The front caster of a 1.85 kg floor robot swivels endlessly about an upright stem, which is yours to design. It is fixed in the caster's plastic fork and turns in the plastic chassis. Take z = 0 at the roof of the roller's pocket in the fork. The fork's boss reaches from there to z = 4.4, and its hole will be made to suit. A 0.8 mm washer follows, then the chassis bearing, a 4.2 mm bore from z = 5.2 to 16.2. Above that, 10 mm are free. Below z = 0 runs the roller, 25 mm in diameter, with its axis 13.3 mm down and 8.3 mm to one side. At worst the robot's whole 18 N comes down on the roller. When the robot is lifted, the caster must stay on. Floors may be wet. 50,000 a year.

The roller's offset bends the stem: 18 N x 8.3 mm = 150 N mm. On a 4 mm shank that is 24 MPa, which is little for steel, and 4 mm leaves 0.2 mm of play in the chassis bore.

A head, 7 mm across, bears on the pocket's roof and carries the fork when the robot is lifted. The roller limits its height. At 3.5 mm from the stem's axis the roller's surface is 1.76 mm below the roof, so a head 1.2 mm high clears it by about half a millimetre.

At the top a groove, 3.2 mm in diameter and 0.7 mm wide, takes a standard retaining clip. It starts at z = 16.4, 0.2 mm above the bearing, so the caster turns freely. The shank ends at 18.6 mm.

A headed pin with a rolled groove suits this volume and wastes no bar. Zinc plating protects it from mop water.

CAD program (CadQuery, mm):

```python
"""Caster stem."""

import cadquery as cq

STEM_D = 4
STEM_BEARING = 42
POCKET_TOP = 25.8
STEM_HEAD, STEM_L = (7, 1.2), STEM_BEARING + 2.4 - POCKET_TOP
STEM_GROOVE = (3.2, STEM_BEARING + 0.2 - POCKET_TOP, 0.7)  # diameter, place and width for a DIN 6799 clip

(head, high), (groove, at, wide), r = STEM_HEAD, STEM_GROOVE, STEM_D / 2
stem = (
    cq.Workplane("XZ")
    .polyline([
        (0, -high), (head / 2, -high), (head / 2, 0), (r, 0),
        (r, at), (groove / 2, at), (groove / 2, at + wide), (r, at + wide),
        (r, STEM_L - 0.3), (r - 0.3, STEM_L), (0, STEM_L),
    ])
    .close()
    .revolve(360, (0, 0, 0), (0, 1, 0))
    .faces("<Z").edges().fillet(0.3)
)

result = stem
```
